This part carries a robot's side wheel on the outside of its 4 mm sheet frame, in rain and dirt; 100 are needed a year. Measured from the axle's line and the wall's outer face, the wall has four 9 mm holes at 30 mm to each side and 22 up and down, and two 6.1 mm dowel holes at 30 to each side; the fixed axle has a 28 mm collar with level flats 22 apart, ending 47 mm out, then a 17 mm shank to 20 mm out and an M16 thread to 5 mm out, whose nut, 24 across flats, seats 15 mm out, while a mudguard's foot rests 30 mm above the axle on two M5 screws, 12.5 to each side and 38 out. The tyre's middle is 111 mm out and takes 1.74 kN in a bump and 43 N m of drive torque, and the turning hub begins at 66 mm.

The bracket must hold a one-sided axle stiffly and stop it turning. I mill it from a 6061-T6 block in three set-ups: every face that matters is reached from front or back, and the mudguard's threads from above.

A flange of 80 x 64 x 14 mm lies on the wall. Its four M8 threads take screws from inside the frame. The bump gives 1,740 x 0.111 = 193 N m, or 193 / 0.054 / 2 = 1.8 kN in each lower screw. Two 6 mm dowels fix the position and hold the hub while it is bolted.

A boss of 46 x 60 mm rises to 53 mm. A slot 22 wide and 6 deep takes the collar's flats; at 43 N m they press on it with about 140 MPa at their ends, half the alloy's yield. The nut pulls on 32 mm of solid metal, from a 36 mm recess that leaves room for a socket. The boss's flat top has two M5 threads, 13 mm deep, for the mudguard.

CAD program (CadQuery, mm):

```python
"""Axle bracket. z runs outward along the axle's line and y upward; the wall's outer face is at z = -90."""

import cadquery as cq

BOTH = (1, -1)
PITCH = {3: 0.5, 4: 0.7, 5: 0.8, 6: 1, 8: 1.25, 10: 1.5}
TYRE_W = 50
TRACK = 570
DISC_T = 4
BACK_Z = -14
NECK_R = 28
COLLAR_Z = (-43, -25)
FLATS = 22
FLATS_SEAT = 6
SHANK_D = 17
SHANK_L = 32
NUT_Z = COLLAR_Z[0] - SHANK_L
WEB_FACE = -10
WEB_FOOT = 22
WEB_BOLT_X = 12.5
SIDE_FOOT = (NECK_R + 2, -46)
SIDE_GUARD_Z = BACK_Z - 2 - WEB_FACE  # z of the mudguard's own origin, from which WEB_FACE and SIDE_FOOT's z are measured
FRAME_Y = 174
BRACKET_BOLTS = [(x * 30, y * 22) for x in BOTH for y in BOTH]
BRACKET_DOWELS = [(s * 30, 0) for s in BOTH]
BRACKET_DOWEL = (6, 14)

SIDE_Y = (TRACK - TYRE_W) / 2 + DISC_T


def block(width, height, zs, radius=0):
    body = (
        cq.Workplane("XY", origin=(0, 0, zs[0]))
        .rect(width, height)
        .extrude(zs[1] - zs[0])
    )
    return body.edges("|Z").fillet(radius) if radius else body


def tap(body, d, plane, points, depth):
    """A blind thread, and the tap drill's run-on under it."""
    body = body.copyWorkplane(plane).pushPoints(points).circle(d / 2).cutBlind(depth)
    return (
        body.copyWorkplane(plane)
        .pushPoints(points)
        .circle(round(d - PITCH[d], 1) / 2)
        .cutBlind(depth + 2 * PITCH[d])
    )


back = FRAME_Y - SIDE_Y
wall = cq.Workplane("XY", origin=(0, 0, back))

bracket = (
    block(80, 64, (back, NUT_Z - 1), radius=10)
    .union(block(2 * WEB_FOOT + 2, 2 * SIDE_FOOT[0], (back, COLLAR_Z[0] + FLATS_SEAT), radius=6))
    .cut(block(50, FLATS, (COLLAR_Z[0], 0)))
    .copyWorkplane(wall)
    .circle(SHANK_D / 2)
    .cutThruAll()
    .copyWorkplane(wall)
    .circle(36 / 2)
    .cutBlind(NUT_Z - back)
    .copyWorkplane(wall)
    .pushPoints(BRACKET_BOLTS)
    .circle(8 / 2)
    .cutBlind(NUT_Z - back)
    .copyWorkplane(wall)
    .pushPoints(BRACKET_DOWELS)
    .circle(BRACKET_DOWEL[0] / 2)
    .cutBlind(NUT_Z - back)
)

foot = cq.Workplane("XZ", origin=(0, SIDE_FOOT[0], SIDE_GUARD_Z + SIDE_FOOT[1]))
bracket = tap(bracket, 5, foot, [(s * WEB_BOLT_X, 0) for s in BOTH], 13)

result = bracket
```
